- A hanging arm that carries the tail of a haptic drill link and holds it sideways, while letting it swing forward and back by about 25 degrees in use.
- Datum: the pivot's axis and the spacer's end face on the pivot shaft.
- Pivot: a ground 8 mm shaft, which must sit fast in this arm. The frame's face is 1.6 mm inboard of the datum face.
- Lower end: a bought ball joint, its ball 120 mm below the pivot. Its M4 socket points upward, is 17.5 mm long and has its axis 4.5 mm outboard of the datum face. The tail comes in from the inboard side.
- Sideways load at the ball: 21 N, from a 20 N push at the handpiece. Stiffness matters more than strength.
- Needed: 150 a year.

Sideways load makes this a cantilever: 21 N × 120 mm = 2.5 N m at the pivot. I mill it from 7075, 15 mm wide, with a blade that thickens from about 7 mm at the foot to 12 mm at the top. The section follows the moment, and stress stays near 5 MPa along its length; the rest of the metal is there for stiffness.

The hub is 16 mm long and reamed to 7.97 mm, so the shaft presses in and cannot rock.

The ball's socket hangs under a 9 mm foot, which puts the ball at 120 mm. Its M4 screw has to come from above, so the blade stands 6.5 mm to the side of the screw's line and leaves room for the head. A 4 mm hole through the hub lets the hex key in; the screw is tightened before the pivot shaft closes that way.

The model, in CadQuery:

```python
"""Swing. The ball's socket is screwed under its foot; the driver reaches that screw through the hub.
x runs down from the pivot's axis and z points outboard; z = 0 is the socket's axis, so the datum face lies at z = -4.5."""

import cadquery as cq

HANG_L = 120
SWING_T, SWING_HUB, SWING_FOOT, SWING_BLADE = 15, 16, 9, 8
SOCKET_L = 17.5
ROD_D = 4
CLEARANCE = {2: 2.4, 3: 3.4, 4: 4.5, 5: 5.5, 6: 6.6, 8: 9}
LEAD_IN = 0.3
SHAFT_PRESS = 0.03
HEAVY_BORE = 8
SWING_L = HANG_L - SOCKET_L

r, w, heel, neck = SWING_T / 2, SWING_FOOT / 2, SWING_L - SWING_FOOT, 18

# each corner: x, z, radius
corners = [
    (-r, -w, 0),
    (neck, -w, 1),
    (neck, w + 2, 3.2),
    (heel, w + 2, 3.2),
    (heel, -w, 0.5),
    (SWING_L, -w, 1),
    (SWING_L, w + SWING_BLADE, 6),
    (neck, w + SWING_BLADE + 7, 10),
    (r, SWING_HUB - w, 6),
    (-r, SWING_HUB - w, 1),
]

swing = cq.Workplane("XZ").polyline([(x, z) for x, z, _ in corners]).close().extrude(r, both=True)
for x, z, radius in corners:
    if radius:
        swing = swing.edges(cq.selectors.NearestToPointSelector((x, 0, z))).fillet(radius)

# hub bore with its lead-in
hub_bore = cq.Workplane("XY", origin=(0, 0, -w)).circle((HEAVY_BORE - SHAFT_PRESS) / 2).extrude(SWING_HUB + 0.4)
swing = swing.cut(hub_bore).edges("%CIRCLE").edges("<Z").chamfer(LEAD_IN)

# the driver's way through the hub, and the screw's hole in the foot
driver = cq.Workplane("YZ", origin=(-r - 0.5, 0, 0)).circle(4 / 2).extrude(r + neck + 0.9)
screw = cq.Workplane("YZ", origin=(heel - 0.5, 0, 0)).circle(CLEARANCE[ROD_D] / 2).extrude(SWING_FOOT + 0.9)

result = swing.cut(driver).cut(screw)
```
